Needed: 20,000 hinge pins a year for the linkage of an air gripper.

Each pin passes through a 10 mm thick steel eye with a reamed 4.0 mm hole, countersunk 0.3 mm at both ends. A link lies on each side of the eye. The links are 1.52 mm thick, have 3.0 mm holes, and must stay 10.3 mm apart inside. Measured from the pin's middle, side plates stand at 10 mm each way, and nothing may touch them.

The pin must be fast in the links and turn in the eye, by up to 71 degrees and back, every 10 seconds round the clock. It carries 259 N at most. It gets grease at assembly and plastic dust afterwards. Nobody needs to take the joint apart in the field.

The joint never has to open, so the pin is a shouldered rivet. It needs no clips, and its peened heads end 7.3 mm from the middle, well clear of the plates.

The journal is 3.96 mm in diameter and 10.3 mm long. Its shoulders hold the links apart, so peening can't pinch the eye. The pressure is 259 N / (3.96 × 9.4 mm²) = 7 MPa. The 3 mm tails each shear with 130 N / 7.1 mm² = 18 MPa.

At this number the pins are cold headed, with both tails extruded, from C10C. The journal needs a hard surface against dust, while the tails must stay soft to be peened. The ends are therefore masked before the journal is case hardened and ground. Each tail is peened to a head 3.8 mm across and 0.6 mm high.

The model, in FreeCAD:

```python
"""Link pin. A shouldered rivet, with both ends peened."""

import FreeCAD as App
import Part
from FreeCAD import Vector

LEAD_IN = 0.3
RUNNING_PLAY = 0.04
LINK_T = 1.52
PIN_D, PIN_L, TAIL_D = 4, 10.3, 3
PEEN_D, PEEN_H = 3.8, 0.6

tail_l = PIN_L + 2 * LINK_T
end_z = tail_l / 2 + PEEN_H

pin = Part.makeCylinder((PIN_D - RUNNING_PLAY) / 2, PIN_L, Vector(0, 0, -PIN_L / 2))
tail = Part.makeCylinder(TAIL_D / 2, tail_l, Vector(0, 0, -tail_l / 2))
peens = [Part.makeCylinder(PEEN_D / 2, PEEN_H, Vector(0, 0, z)) for z in (tail_l / 2, -end_z)]
pin = pin.multiFuse([tail] + peens).removeSplitter()

rims = [e for e in pin.Edges if abs(abs(e.CenterOfMass.z) - end_z) < 1e-4]
pin = pin.makeFillet(LEAD_IN, rims)

result = pin
Part.show(result)
```
